Behind a mower's cutter hangs a rubber flap, 528 mm wide and 5 mm thick, which stops thrown stones and catches on high ground. We need the piece that holds its top edge evenly against a steel tube.

- Five ST4.8 x 16 tapping screws pass through it and the flap into the tube's 1.5 mm wall. They sit on one line, at 0, 120 and 240 mm either side of the middle, and their heads are 9.1 mm across.
- The tube's face is 25 mm high, with the screws at mid-height and the deck directly above.
- It gets wet grass and grit, and comes off whenever the flap is changed.
- 300 a year.

Screw heads alone would pull through the rubber when the flap catches, so a strip has to spread their grip between the screws.

I make it as wide as the flap, 528 mm, so that no free corner can peel. A height of 20 mm leaves 2.5 mm of the tube's face above and below, which keeps it clear of the deck. At 2 mm thick it bridges the 120 mm between screws, and the 16 mm screws still pass right through the tube's wall: 2 + 5 + 1.5 = 8.5 mm.

The strip is laser-cut from DC01 with five 5.5 mm holes, and its corners are rounded by 3 mm so they don't cut the rubber. It is zinc plated, as it is unscrewed now and then and stays wet.

The model, in OpenSCAD:

```openscad
// Flap bar. Clamps the flap to the rear beam

$fn = 96;

clear_m5 = 5.5;  // clearance hole for M5
deck_w = 546;
skirt_t = 3;
inner_w = deck_w - 2 * skirt_t;
flap_w = inner_w - 12;
flap_screw_y = [-240, -120, 0, 120, 240];
flap_r = 3;
flap_bar_w = 20;
flap_bar_t = 2;

module rounded_rectangle(size, r) {
    offset(r = r)
        square([size.x - 2 * r, size.y - 2 * r], center = true);
}

linear_extrude(height = flap_bar_t)
    difference() {
        rounded_rectangle([flap_w, flap_bar_w], flap_r);
        for (y = flap_screw_y)
            translate([y, 0])
                circle(d = clear_m5);
    }
```
